Design the arm that holds a 210 mm globe by its poles and carries a latitude scale. The datum is the globe's centre.

- The axis leans 23.5 degrees towards +x. The base top is 141.5 mm below the centre, with 3.2 and 3.7 mm peg holes at x = +9.2 and -9.2, through 2.8 mm of steel.
- The upper pivot's face is at 112 mm. The lower pivot's 16 mm collar seats at 109 mm. Both have 6 mm square keys reaching 114.5 mm and enter from behind.
- Pivot screws: 2.9 mm, heads seated at 119 mm. A press-in cover (11 x 1 mm disc, 7.75 mm plug) hides the upper one.
- Two 1.1 mm wires run from the lower key, 3.5 mm behind the axis, into a hollow brass stud with a knurled head, 13 mm across and 7.5 mm high. A 2.5 mm cover closes their path, held from behind by two 2.2 x 6.5 mm tapping screws.
- Load: 92 N along the axis at the lower pivot, 20 N sideways at each.
- Scale readable to 10 degrees. 50,000 a year.

One piece must hold two pivots in line, carry a scale and hide wires. Die-cast zinc does all three without engraving, and it can be cast round the stud's knurled head.

The arc runs from radius 113 to 124 mm, which leaves 8 mm round the globe. It is 6 mm thick, and 4.8 mm where both faces have the sunk scale. At the neck, 92 N x 47 mm over about 89 mm³ gives some 50 MPa, well within zinc's strength.

The tool parts in the arc's plane, so the key slots, 6.3 mm wide, and the 2.6 mm wire groove open to the back and need no slides. The bores for the two pivot screws do need them. Ticks stand every 5 degrees, longer every 10. On the back the scale stops 25 degrees early, to leave a flat for the wire cover.

The neck is hollowed from behind, where the wires turn down into the stud. Pegs of 3 and 3.5 mm, 2.5 mm long, stay within the 2.8 mm of steel.

The model, in build123d:

```python
"""Meridian. The origin is the globe's centre, with z up the leaning axis; centre_z and base_top are heights above the floor."""

from math import cos, radians, sin, sqrt, tan
from build123d import *

tilt = 23.5
centre_z = 200
wall = 2
arc_in, arc_out = 113, 124
arc_t, arc_draft, seat_draft = 6, 1.5, 0.6
horn_angle, horn_tip, horn_r = 9, 2.8, 18  # the horns reach this angle past the poles
boss_d, north_boss_z, south_boss_z, seat_w = 10, 112, -109, 8.5
flare_d, flare_h, boss_end_z = 14, 4.5, arc_out - 0.1
rim_w, field_depth, field_start, field_end, field_r = 2, 0.6, 85.5, 76.5, 21  # the sunk scale ends in a curve between these latitudes
tick_step, tick_last, tick_w, tick_depth, tick_long, tick_short = 5, 80, 1.1, 0.4, 5.5, 3
neck_d, neck_top_d, neck_h, neck_blend = 23, 20.5, 20, 4
bevel_foot, bevel_top = 12.8, 2.85  # half the neck's thickness, between the planes of its bevels
shield_w, shield_h, shield_z, shield_depth, relief_slope = 15, 15, 7.7, 0.8, 30  # measured up the bevel
star_z, star_h, star_w, star_waist = 15.5, 11, 8.5, 1.3
back_scale_short = 25  # degrees by which the scale on the back stops short, to leave a flat for the wire cover
head_seat_z = 119
head_bore_d = 6.2
plug_bore_d = 7.6
disc_d, disc_t, pry_w = 11, 1, 3  # the screw cover, and the notch for a fingernail
groove_r, groove_w, groove_floor, wire_y, wire_d = 116, 2.6, 1.4, 3.5, 1.1  # the two lamp wires lie in a groove in the back
cover_t = 2.5
cover_screws = ((120, -84.5), (119, -64.5))
stud_d = 10
stud_l = 13
stud_bore = 5
stud_chamfer = 0.7
knurl_d, anchor_d, anchor_z, anchor_w = 13, 11, 2.5, 2  # the stud's head and the groove in it
neck_floor, pocket_w, pocket_h = 7.5, 15, 9.5
pegs = ((9.2, 3), (-9.2, 3.5))
peg_l = 2.5
key_w, key_z, key_gap = 6, 114.5, 0.3  # the square keys of the two pivots reach this far into the bosses
clear_d = 3.4
zinc_pilot_d = 1.9  # cored for ST2.2 in the meridian, wider than in plastic
small_screw = 6.5
base_top = 58.5
GLOBE = Pos(0, 0, centre_z) * Rot(0, tilt, 0)
NECK = GLOBE.inverse() * Pos(0, 0, base_top)  # the neck's foot, seen from the meridian
NECK_FLAT = Rot(0, 0, tilt) * Pos(0, base_top - centre_z)  # the same, in a sketch on the arc's plane
FLIP = Rot(180, 0, 0)
UP = (Align.CENTER, Align.CENTER, Align.MIN)
DOWN = (Align.CENTER, Align.CENTER, Align.MAX)


def polar(r, angle):
    return r * cos(radians(angle)), r * sin(radians(angle))


def height(r, x):
    """The height of a sphere of radius r, at x from its axis."""
    return sqrt(r * r - x * x)


def slope(length, angle=1):
    return length * tan(radians(angle))


def arc_outline():
    """The meridian seen from the front: arc, horns, and the web that blends into the neck."""
    with BuildSketch() as outline:
        with BuildLine():
            for pole, boss_z in ((1, north_boss_z), (-1, south_boss_z)):
                angle = pole * (90 + horn_angle)
                heel, toe = (-boss_d / 2 + 1, boss_z + pole * 0.3), (seat_w, boss_z + pole * 0.3)
                Line(polar(arc_out, angle), polar(arc_out - horn_tip, angle))
                RadiusArc(polar(arc_out - horn_tip, angle), heel, pole * horn_r)
                if pole < 0:
                    Polyline(heel, toe, (seat_w, -height(arc_in, seat_w)))
                else:
                    Line(heel, (0, arc_in))
            ThreePointArc((seat_w, -height(arc_in, seat_w)), (arc_in, 0), (0, arc_in))
            ThreePointArc(polar(arc_out, -90 - horn_angle), (arc_out, 0), polar(arc_out, 90 + horn_angle))
        make_face()
        fillet(outline.vertices().sort_by(Axis.X)[:4], 1.2)
        with Locations(NECK_FLAT):
            Polygon((0, neck_h / 4), (neck_top_d / 2, neck_h / 2), (neck_top_d / 2, neck_h + 1),
                    (-neck_top_d / 2, neck_h + 1), (-neck_top_d / 2, neck_h / 2), align=None)
        fillet(outline.vertices().sort_by_distance(polar(arc_out, tilt - 90))[:2], neck_blend)
    return outline.sketch


def scale_field(short):
    face, inner, outer = Plane.XZ.offset(-arc_t / 2), arc_in - 1.5, arc_out - rim_w
    with BuildPart() as field:
        with BuildSketch(face):
            with BuildLine():
                RadiusArc(polar(inner, field_start), polar(outer, field_end), field_r)
                RadiusArc(polar(inner, short - field_start), polar(outer, short - field_end), -field_r)
                CenterArc((0, 0), outer, short - field_end, 2 * field_end - short)
                CenterArc((0, 0), inner, short - field_start, 2 * field_start - short)
            make_face()
        extrude(amount=field_depth)
        draft(field.faces().filter_by(face, reverse=True), face, relief_slope)
    return field.part


def arc_half(short=0):
    """Half the arc's thickness, with a sunk scale that has a tick every five degrees and ends so many degrees short in the south."""
    with BuildPart() as half:
        with BuildSketch(Plane.XZ):
            add(arc_outline())
        extrude(amount=-arc_t / 2)
        draft(half.faces().filter_by(Plane.XZ, reverse=True), Plane.ZX, arc_draft)
        fillet(half.faces().sort_by(Axis.Y)[-1].edges(), 0.4)
        add(scale_field(short), mode=Mode.SUBTRACT)
        with BuildSketch(Plane.XZ.offset(field_depth - arc_t / 2)):
            for latitude in range(short - tick_last, tick_last + 1, tick_step):
                with PolarLocations(arc_in, 1, latitude):
                    Rectangle(2 * (tick_short if latitude % 10 else tick_long), tick_w)
        extrude(amount=tick_depth, taper=relief_slope, mode=Mode.SUBTRACT)
    return half.part


def neck_body():
    """A cone with two bevels that thin it down to the arc, and draft on its foot."""
    with BuildPart() as neck:
        Cone(neck_d / 2, neck_top_d / 2, neck_h, align=UP)
        with BuildSketch(Plane.YZ):
            rise = slope(bevel_foot, seat_draft)
            Polygon((-bevel_foot, rise), (0, 0), (bevel_foot, rise), (bevel_top, neck_h), (-bevel_top, neck_h), align=None)
        extrude(amount=neck_d, both=True, mode=Mode.INTERSECT)
    return neck.part


def key_seats():
    """The slots in the two bosses that take the keys of the pivots, open to the back"""
    with BuildPart() as seats:
        with BuildSketch(Plane.XZ.offset((key_w + key_gap) / 2)):
            Rectangle(key_w + key_gap, 2 * (key_z + key_gap))
        extrude(amount=-boss_d, taper=-1)
        fillet(seats.edges().filter_by(Axis.Z).group_by(Axis.Y)[0], 0.5)
    return seats.part


def wire_groove():
    """From behind the lower pivot's key along the arc and down into the neck. It leaves a wall round the south screw"""
    with BuildPart() as groove:
        with BuildSketch(Plane.XZ.offset(-groove_floor)):
            with BuildLine():
                turn = CenterArc((0, 0), groove_r, -91, tilt - 0.3)
                turn = JernArc(turn @ 1, turn % 1, groove_w, -89)
                PolarLine(turn @ 1, 8, direction=turn % 1)
            trace(line_width=groove_w)
        extrude(amount=-boss_d / 2, taper=-2)
        Cylinder(wire_y - wire_d / 2 - 0.1, 2 * arc_out, mode=Mode.SUBTRACT)
    return groove.part


def cover_screw_places(y):
    return [Plane.XZ.offset(-y) * Pos(*polar(r, angle)) * FLIP for r, angle in cover_screws]


def neck_pocket():
    """Hollows the neck from the back, where the wires go down into the stud"""
    with BuildPart() as pocket:
        with BuildSketch(Plane.XZ.offset(neck_d / 2)):
            with Locations((0, neck_floor + pocket_h / 2)):
                RectangleRounded(pocket_w, pocket_h, 2)
        extrude(amount=-neck_d, taper=-1)
        with BuildSketch(Plane.YZ):
            Polygon((neck_d, 0), (neck_d, neck_h), (shield_depth + wall - bevel_top, neck_h), (shield_depth + wall - bevel_foot, 0), align=None)
        extrude(amount=neck_d, both=True, mode=Mode.INTERSECT)
        Box(2 * neck_d, 2 * neck_d, neck_floor, align=UP, mode=Mode.SUBTRACT)  # flush with the stud
    return pocket.part


def boss_core(pole):
    """The cored screw hole of a boss, with its seat for the head"""
    bore = (plug_bore_d if pole > 0 else head_bore_d) / 2
    with BuildPart() as core:
        with Locations(Rot(90 - 90 * pole, 0, 0) * Pos(0, 0, head_seat_z)):
            Cone(clear_d / 2 - 0.1, clear_d / 2 + 0.1, head_seat_z - key_z, align=DOWN)
            Cone(bore, bore + 0.08, arc_out - head_seat_z + 1, align=UP)
        if pole > 0:
            with Locations((0, 0, boss_end_z - disc_t)):
                Cone(disc_d / 2 + 0.25, disc_d / 2 + 0.4, 2, align=UP)
            with Locations((0, bore + 0.8, boss_end_z - disc_t - 0.8)):
                Box(pry_w, flare_d, 2, align=(Align.CENTER, Align.MIN, Align.MIN))
    return core.part


def make_hollow_stud():
    """Cast into the neck, where a knurl and a groove hold its head. The nut clamps the base against that head"""
    with BuildPart() as stud:
        Cylinder(stud_d / 2, stud_l, align=DOWN)
        chamfer(stud.edges().sort_by(Axis.Z)[0], stud_chamfer)
        Cylinder(knurl_d / 2, neck_floor, align=UP)
        with Locations((0, 0, anchor_z)):
            add(make_ring(anchor_d, knurl_d, anchor_w), mode=Mode.SUBTRACT)
        Hole(stud_bore / 2)
    return stud.part


def make_ring(bore, outside, length):
    with BuildPart() as ring:
        Cylinder(outside / 2, length, align=UP)
        Hole(bore / 2)
    return ring.part


with BuildPart() as arc:
    add(arc_half())
    mirror(about=Plane.XZ, mode=Mode.REPLACE)
    add(arc_half(back_scale_short))
    # Pivot bosses
    with BuildSketch(Plane.XZ):
        r, top = boss_d / 2, boss_end_z
        Polygon((0, north_boss_z - 1), (r, north_boss_z - 1), (r, top - flare_h), (flare_d / 2, top - 0.8), (flare_d / 2, top), (0, top), align=None)
        Polygon((0, -top), (r, -top), (r, south_boss_z + 1), (0, south_boss_z + 1), align=None)
    revolve()
    with BuildSketch(Plane.YZ):  # their inner ends: the lower collar's seat is flat, the upper pivot's has draft
        rise = slope(boss_d, seat_draft)
        Polygon((0, north_boss_z), (boss_d, north_boss_z + rise), (boss_d, south_boss_z), (-boss_d, south_boss_z),
                (-boss_d, north_boss_z + rise), align=None)
    extrude(amount=boss_d / 2 + 0.5, both=True, mode=Mode.SUBTRACT)
    # Neck, with a faceted star in a sunk shield on its front bevel
    with Locations(NECK):
        add(neck_body())
        add([neck_pocket(), make_hollow_stud()], mode=Mode.SUBTRACT)
        Cylinder(stud_d / 2, neck_floor, align=UP, mode=Mode.SUBTRACT)
        for x, d in pegs:
            with Locations((x, 0, 0.2)):
                Cylinder(d / 2, peg_l + 0.2, align=DOWN)
    bevel = Plane(NECK * Plane((0, -bevel_foot, 0), (1, 0, 0), (0, -neck_h, bevel_foot - bevel_top)).location)
    with BuildSketch(bevel.offset(0.3)):
        with Locations((0, shield_z + shield_w / 2)):
            Circle(shield_w / 2)
            Rectangle(shield_w, shield_h - shield_w / 2, align=UP[1:])
    extrude(amount=-shield_depth - 0.3, taper=relief_slope, mode=Mode.SUBTRACT)
    with BuildSketch(bevel.offset(-shield_depth), mode=Mode.PRIVATE) as star:
        with Locations((0, star_z)):
            w = star_waist
            Polygon((star_w / 2, 0), (w, w), (0, star_h / 2), (-w, w), (-star_w / 2, 0), (-w, -w), (0, -star_h / 2), (w, -w), align=None)
    loft([star.sketch.face(), Vertex(bevel.from_local_coords((0, star_z, 0.4)))])
    # Seats for the keys, wire way and screw holes
    add([key_seats(), wire_groove(), boss_core(1), boss_core(-1)], mode=Mode.SUBTRACT)
    with Locations(*cover_screw_places(arc_t / 2)):
        Cone(zinc_pilot_d / 2 - 0.05, zinc_pilot_d / 2 + 0.05, small_screw - cover_t + 0.5, align=DOWN, mode=Mode.SUBTRACT)

result = arc.part
```
